A rubber suction cup is held to its metal holder by one screw, put in through the cup's mouth. The cup's air also leaves this way. Heights run upward from the cup's top face.

- Rubber web: -5 to -2 mm, with a ø6 hole. It must be squeezed to 2.5 mm, never more, and seal.
- Recess under the web: ø12.4, down to -11 mm.
- Holder: bore ø7.1 from -2 mm, then a 90° cone that narrows to ø6 at -0.5 mm, then M6 x 1 up to +7 mm.
- Nothing may reach above +6 mm.
- Air passage at least 2.8 mm.
- Suction load 42 N; tightened to 1 N m with a hexagon key from below.
- 40,000 a year.

The squeeze should not depend on the buyer's hand, so the screw stops on metal. Its ø7 shoulder is 4 mm long and ends in a 90° cone. When that seats at -0.5 mm, the head's face is at -4.5, and the web is left 2.5 mm thick. The shoulder also stretches the ø6 hole and seals in it.

The head is ø12, which turns freely in the recess, and 3 mm thick. A 3 mm bore runs right through, and a 3.05 mm hexagon socket, 4 mm deep, takes a 3 mm key.

The screw is turned from brass, its socket broached, then nickel plated. At 1 N m it pulls about 830 N. The weakest section is the ø4.5 relief round the bore, 8.8 mm², which sees 94 MPa against a yield of 310. The thread ends at +5.5 mm.

The model, in CadQuery:

```python
"""Cup screw. The head bears on z = 0; the thread points up."""

import math

import cadquery as cq

M6 = (6, 1)
EDGE = 0.3
HEAD_D, HEAD_H, HEAD_EDGE = 12, 3, 0.5
SHOULDER_D, SHOULDER_L = 7, 4  # stretches the web's hole, and seals in it
SCREW_L = 10  # projects 5 from the free cup; the short thread is stronger than its relief
SCREW_BORE, KEY_AF, KEY_DEPTH = 3, 3.05, 4  # for a 3 mm hexagon key
M6_RELIEF_D, M6_RELIEF_L = 4.5, 1.5
SEAT_CONE = (SHOULDER_D - M6[0]) / 2  # the shoulder's 90 degree end spreads the rubber, and then stops in the holder's seat


def lead(thread):
    """Chamfer at the start of a male thread, to below its root."""
    return 0.7 * thread[1]


def hexagon(across, z):
    return cq.Workplane("XY", origin=(0, 0, z)).polygon(6, across / math.cos(math.pi / 6))


head, shoulder, relief, r, tip = HEAD_D / 2, SHOULDER_D / 2, M6_RELIEF_D / 2, M6[0] / 2, lead(M6)
thread_z = SHOULDER_L + M6_RELIEF_L
screw = (
    cq.Workplane("XZ")
    .polyline([
        (0, -HEAD_H), (head - HEAD_EDGE, -HEAD_H), (head, HEAD_EDGE - HEAD_H), (head, -EDGE), (head - EDGE, 0),
        (shoulder, 0), (shoulder, SHOULDER_L - SEAT_CONE), (r, SHOULDER_L), (relief, SHOULDER_L), (relief, thread_z),
        (r, thread_z), (r, SCREW_L - tip), (r - tip, SCREW_L), (0, SCREW_L)])
    .close()
    .revolve(360, (0, 0, 0), (0, 1, 0))
    .faces("<Z").workplane()
    .cskHole(SCREW_BORE, SCREW_BORE + 4 * EDGE, 90)
    .cut(hexagon(KEY_AF, -HEAD_H).extrude(KEY_DEPTH))
)

result = screw
```
